A 3 kW transformer has a coil on each of its two round ferrite legs. Design the former that carries the primary and centres the secondary; the two are alike, 600 a year. Zero is the middle of its length, and the leads leave at the negative end.

- Leg: 30 mm in diameter, up to 2 % larger as fired, with 96 mm between the yokes. The legs' centres are 70 mm apart, and this strays by 2 % too.
- Primary: 20 turns of litz, 82 mm long and 3 mm deep in all, at 18 A. A 0.25 mm layer of earthed foil and tape goes over it, up to 41 mm in diameter.
- Secondary bobbin: 46 mm bore, 90 mm long, pushed on from the positive end until it stops at −43.5 mm. Its barrel is 52 mm outside.
- Leads: two 4 mm sleeved litz leads, 10 mm apart, and a 2 mm screen lead between them, all on one side.

Both coils are then vacuum-cast in epoxy as one block, and no air may stay between the windings. The coil may reach about 115 °C.

Glass-epoxy laminate stands 115 °C and bonds to the casting resin. I turn the former from it and mill one slot, so no mould is needed.

The bore is 32.5 mm. The largest leg is 30 × 1.02 = 30.6 mm, which leaves 0.95 mm all round. The core needs that much: the legs of such a core are 70 × 1.02 = 71.4 mm apart, while the cast block holds the bores at 70 mm, so each leg stands 0.7 mm off centre. On that side 0.95 − 0.7 = 0.25 mm is left. A bore of 31.5 mm would be 0.25 mm too tight there, and the largest cores would not go in. The length is 93 mm, 3 mm less than the room between the yokes.

The barrel is 34.5 mm in diameter, so 1 mm of laminate separates the primary from the core, which is ample for the primary's few hundred volts. Between the cheeks lie 82 mm. Both litz leads leave at the same end, so the primary runs out in ten turns and comes back in ten over them. That takes flat litz of 3.5 mm², 7 × 1.2 mm: ten turns need 11 × 7 = 77 mm, and two layers with 0.3 mm of film between them are 2.7 mm deep. Round litz of that copper is about 2.8 mm thick, and two layers of it do not fit. Winding and foil build up to 41 mm, which leaves 2.5 mm for resin under the secondary's 46 mm bore.

The cheeks are 45.8 mm in diameter and centre the secondary with 0.1 mm of play all round. At the leads' end a shoulder, 52 mm in diameter and 3 mm thick, stops it in place.

A slot 20 mm wide cuts both cheeks down to the barrel on one side. It lets the three leads out straight, and lets the resin in from both ends.

CAD program (build123d, mm):

```python
"""Primary bobbin. Its cheeks centre the secondary bobbin, which stops on its shoulder."""

from build123d import *

BOBBIN_BORE, BOBBIN_L, SHOULDER_L, LEAD_SLOT = 32.5, 93, 3, 20  # the fired core strays by 2 %, its legs' pitch too; silicone fills the gaps
PRIMARY_BARREL = 34.5
PRIMARY_L = 82
SECONDARY_BORE = 46
SECONDARY_BARREL = 52
SECTION_D = 60
SPIGOT_D = SECONDARY_BORE - 0.2
BESIDE = (Align.CENTER, Align.MIN, Align.MIN)


def stepped(*steps):
    """The half section of a round piece, from steps of (diameter, from, to)."""
    with BuildSketch() as section:
        for d, low, high in steps:
            with Locations((0, low)):
                Rectangle(d / 2, high - low, align=Align.MIN)
    return section.sketch


def ring(d, bore, length):
    with BuildPart() as sleeve:
        Cylinder(d / 2, length)
        Hole(bore / 2)
    return sleeve.part


spigot = SPIGOT_D

end = BOBBIN_L / 2
with BuildPart() as bobbin:
    with BuildSketch(Plane.XZ):
        add(stepped((SECONDARY_BARREL, -end, SHOULDER_L - end), (spigot, -end, end)))
    revolve()
    Hole(BOBBIN_BORE / 2)
    add(ring(SECONDARY_BORE, PRIMARY_BARREL, PRIMARY_L), mode=Mode.SUBTRACT)
    with Locations(Rot(0, 0, 90) * Pos(0, PRIMARY_BARREL / 2, -end)):  # lets the leads out and the resin in
        Box(LEAD_SLOT, SECTION_D, BOBBIN_L, align=BESIDE, mode=Mode.SUBTRACT)

result = bobbin.part
```
